The bed of a motor-driven linear axis. x from the centreline, y from the drive end, z from the underside, mm.
- Machine below: M6 screws at x ±54, y 45, 245, 445, 645; 6 mm dowels at x −54, y 145 and 545.
- Two 15 mm rails at x ±40, y 1 to 739, on z 19; M4 from y 40 at 60 pitch. They must lie parallel.
- Bearing housing, 40 wide, on z 7 up to y 47: M5 at x ±13.5, y 18 and 40; 4 mm dowels at x 0, y 6 and 42.
- Far support on z 19, y 740 to 755: M6 at x ±42, y 745.5; 4 mm dowels at x ±33, y 747.5; its middle, 51 wide at z 19 with its fillets, hangs to z 12.
- End covers at y 0 and 755: M3 at (±63.5, 40) and (±60.5, 9); at y 0 also 4 mm dowels at (±52, 9).
- Sides: M3 square nuts, 5.5 wide, anywhere along z 27; a 2.7 lead, flush, at z 10.
- Guide blocks above z 23.3, x 23 to 57. Carriage above z 45.5; its middle, 42 wide, reaches down to z 13, and the flange of the ball nut in it, 40 wide, to z 9.
- 1.1 kN per guide block, 3.2 in a crash. Dry indoor use. 1,000 a year.

One section runs the whole length, so this is an extrusion in 6063-T6; from solid it would start as a 12 kg billet and end at 4.3 kg.

The section does most of the work. T-slots at z 27 and a groove 3.3 deep take nuts and lead. The side walls stop at z 44, 1.5 under the carriage. Hollows under the rails save metal and leave 10 mm above them for the M4 and M6 threads.

Each rail gets a shoulder 2.5 high on its inner side. The underside is faced first; then seats, shoulders and dowel holes are cut in one set-up, which makes the rails and screw supports parallel. The shoulders are cut away over the last 16 mm so that the far support sits flat. The housing's seat is milled 0.5 into the floor.

The bed screws sink 6.5 into a ledge outside the rails, where a key reaches them with the rails in place. Anodising finishes it.

The part in build123d (millimetres):

```python
"""Base."""

from build123d import *

PITCH = {3: 0.5, 4: 0.7, 5: 0.8, 6: 1.0}
CORE = {3: 2.5, 4: 3.3, 5: 4.2, 6: 5.0}
CLEAR = {3: 3.4, 4: 4.5, 5: 5.5, 6: 6.6}
SINK = {3: 6, 4: 8, 5: 10, 6: 11}
DOWEL_D = 4
DOWEL_PRESS = 3.97
HALF_W, BASE_L, WALL_Z = 67.5, 755, 44
WALL_X, BEAD_X, BEAD_Z, WALL_EDGE = 60.5, 60, 37, 1.5
FLOOR_Z, FLOOR_X, SHOULDER_X, SHOULDER_Z = 7.5, 22, 27, 21.5
SEAT_Z, SEAT_X, LEDGE_Z = 19, 48, 18.5
VOID_X, VOID_Z, VOID_R = (28, 47), (3.5, 9), 2
SLOT_Z, SLOT_MOUTH, SLOT_LIP, SLOT_W, SLOT_DEEP = 27, 3.4, 2, 5.8, 4.6  # T-slot for DIN 562 M3 nuts
GROOVE_Z, GROOVE_W, GROOVE_DEEP = 10, 3.2, 3.3
MOUNT_X, MOUNT_Y, MOUNT_PITCH, MOUNT_ROWS, MOUNT_SINK = 54, 45, 200, 4, 6.5  # for ISO 4762 M6
MOUNT_PIN_D, MOUNT_PIN_Y = 6, (145, 545)  # H7
END_SCREWS = [(s * x, z) for x, z in ((63.5, 40), (60.5, 9)) for s in (-1, 1)]
END_THREAD = 8
END_DOWELS, END_DOWEL_DEEP = [(-52, 9), (52, 9)], 8
RAIL_X = 40
RAIL_W = 15
RAIL_Y = 370
RAIL_PITCH = 60
RAIL_HOLES = 12
HOUSING_SEAT_Z = 7
FOOT_Y = 47
FOOT_SCREWS = [(x, y) for y in (18, 40) for x in (-13.5, 13.5)]
FOOT_DOWELS = [(0, 6), (0, 42)]
FOOT_SEAT_X, FOOT_SEAT_Y, FOOT_SEAT_R = 21, FOOT_Y + 6, 6.5
SUPPORT_T = 15
SUPPORT_SCREW_X = 42
SUPPORT_SCREW_Y = 5.5  # M6, ahead of the middle, against tipping when the carriage runs into the far support
SUPPORT_DOWEL_X = 33
SUPPORT_Y = BASE_L - SUPPORT_T
UP = (Align.CENTER, Align.CENTER, Align.MIN)
DOWN = (Align.CENTER, Align.CENTER, Align.MAX)
TO_FAR = Rot(-90, 0, 0)
TO_NEAR = Rot(90, 0, 0)
RAIL_SCREW_Y = [RAIL_Y + (k - (RAIL_HOLES - 1) / 2) * RAIL_PITCH for k in range(RAIL_HOLES)]
RAIL_SCREWS = [(s * RAIL_X, y) for s in (-1, 1) for y in RAIL_SCREW_Y]
MOUNT_HOLES = [(s * MOUNT_X, MOUNT_Y + k * MOUNT_PITCH) for s in (-1, 1) for k in range(MOUNT_ROWS)]
MOUNT_PINS = [(-MOUNT_X, y) for y in MOUNT_PIN_Y]
SUPPORT_SCREWS = [(s * SUPPORT_SCREW_X, SUPPORT_SCREW_Y) for s in (-1, 1)]
SUPPORT_DOWELS = [(s * SUPPORT_DOWEL_X, SUPPORT_T / 2) for s in (-1, 1)]


def across(y):
    """The plane across the module at y: x to the right, z up, its normal toward the drive end."""
    return Plane.XZ.offset(-y)


def drill(places, d, depth):
    with Locations(*places):
        Cylinder(d / 2, depth, align=DOWN, mode=Mode.SUBTRACT)


def drill_depth(size, thread):
    return thread + 3 * PITCH[size]


def tap(places, size, thread):
    """Blind tapped holes: the thread at its major diameter, and the core hole beyond it."""
    drill(places, size, thread)
    drill(places, CORE[size], drill_depth(size, thread))


def from_above(points, z):
    return [Pos(x, y, z) for x, y in points]


def from_near(points, y):
    return [Pos(x, y, z) * TO_NEAR for x, z in points]


def from_far(points, y):
    return [Pos(x, y, z) * TO_FAR for x, z in points]


def both_sides(half):
    """A closed outline from its right half, which runs from the bottom to the top."""
    return half + [(-p[0], *p[1:]) for p in reversed(half)]


def outline(corners):
    """A face inside corners (x, y) or (x, y, radius)."""
    with BuildSketch() as face:
        Polygon(*[c[:2] for c in corners], align=None)
        for x, y, radius in [c for c in corners if len(c) > 2]:
            fillet(face.vertices().sort_by_distance((x, y, 0))[0], radius)
    return face.sketch


def base_section(stock=0.0):
    """The base's extrusion; stock is what the mill takes off the underside, the rail seats and their shoulders."""
    rail = RAIL_X - RAIL_W / 2 + stock
    lip, back, groove = HALF_W - SLOT_LIP, HALF_W - SLOT_DEEP, HALF_W - GROOVE_DEEP
    wall = [(HALF_W - 1 - stock, -stock), (HALF_W, 1),
            (HALF_W, GROOVE_Z - GROOVE_W / 2), (groove, GROOVE_Z - GROOVE_W / 2), (groove, GROOVE_Z + GROOVE_W / 2), (HALF_W, GROOVE_Z + GROOVE_W / 2),
            (HALF_W, SLOT_Z - SLOT_MOUTH / 2), (lip, SLOT_Z - SLOT_MOUTH / 2), (lip, SLOT_Z - SLOT_W / 2), (back, SLOT_Z - SLOT_W / 2),
            (back, SLOT_Z + SLOT_W / 2), (lip, SLOT_Z + SLOT_W / 2), (lip, SLOT_Z + SLOT_MOUTH / 2), (HALF_W, SLOT_Z + SLOT_MOUTH / 2),
            (HALF_W, WALL_Z - WALL_EDGE), (HALF_W - WALL_EDGE, WALL_Z), (BEAD_X + 0.5, WALL_Z), (BEAD_X, WALL_Z - 0.5), (BEAD_X, BEAD_Z),
            (WALL_X, BEAD_Z - 1), (WALL_X, LEDGE_Z), (SEAT_X, LEDGE_Z), (SEAT_X, SEAT_Z + stock)]
    return both_sides(wall + [(rail, SEAT_Z + stock), (rail, SHOULDER_Z), (SHOULDER_X, SHOULDER_Z), (FLOOR_X, FLOOR_Z)])


def base_voids():
    (x0, x1), (z0, z1) = VOID_X, VOID_Z
    return [[(s * x, z, VOID_R) for x, z in ((x0, z0), (x1, z0), (x1, z1), (x0, z1))] for s in (-1, 1)]


with BuildPart() as base:
    with BuildSketch(across(0)):
        add(outline(base_section()))
        for void in base_voids():
            add(outline(void), mode=Mode.SUBTRACT)
    extrude(amount=-BASE_L)
    with BuildSketch(Plane.XY.offset(HOUSING_SEAT_Z)):  # seat of the fixed housing
        RectangleRounded(2 * FOOT_SEAT_X, 2 * FOOT_SEAT_Y, FOOT_SEAT_R)
    extrude(amount=1, mode=Mode.SUBTRACT)
    with Locations((0, BASE_L, SEAT_Z)):  # the shoulders end before the far support
        Box(2 * RAIL_X, 2 * (SUPPORT_T + 1), SHOULDER_Z, align=UP, mode=Mode.SUBTRACT)
    top_wall = SEAT_Z - VOID_Z[1] + 1
    drill(from_above(RAIL_SCREWS, SEAT_Z), 4, top_wall)
    drill(from_above([(x, SUPPORT_Y + y) for x, y in SUPPORT_SCREWS], SEAT_Z), 6, top_wall)
    drill(from_above([(x, SUPPORT_Y + y) for x, y in SUPPORT_DOWELS], SEAT_Z), DOWEL_PRESS, top_wall)
    drill(from_above(FOOT_SCREWS, HOUSING_SEAT_Z), 5, HOUSING_SEAT_Z)
    drill(from_above(FOOT_DOWELS, HOUSING_SEAT_Z), DOWEL_PRESS, HOUSING_SEAT_Z)
    drill(from_above(MOUNT_HOLES, LEDGE_Z), CLEAR[6], LEDGE_Z)
    drill(from_above(MOUNT_HOLES, LEDGE_Z), SINK[6], MOUNT_SINK)
    drill(from_above(MOUNT_PINS, LEDGE_Z), MOUNT_PIN_D, LEDGE_Z)
    tap(from_near(END_SCREWS, 0) + from_far(END_SCREWS, BASE_L), 3, END_THREAD)
    drill(from_near(END_DOWELS, 0), DOWEL_PRESS, END_DOWEL_DEEP)
    with Locations(*from_near(END_DOWELS, END_DOWEL_DEEP)):  # the drill's point
        Cone(0, DOWEL_PRESS / 2, 0.3 * DOWEL_D, align=DOWN, mode=Mode.SUBTRACT)

result = base.part
```
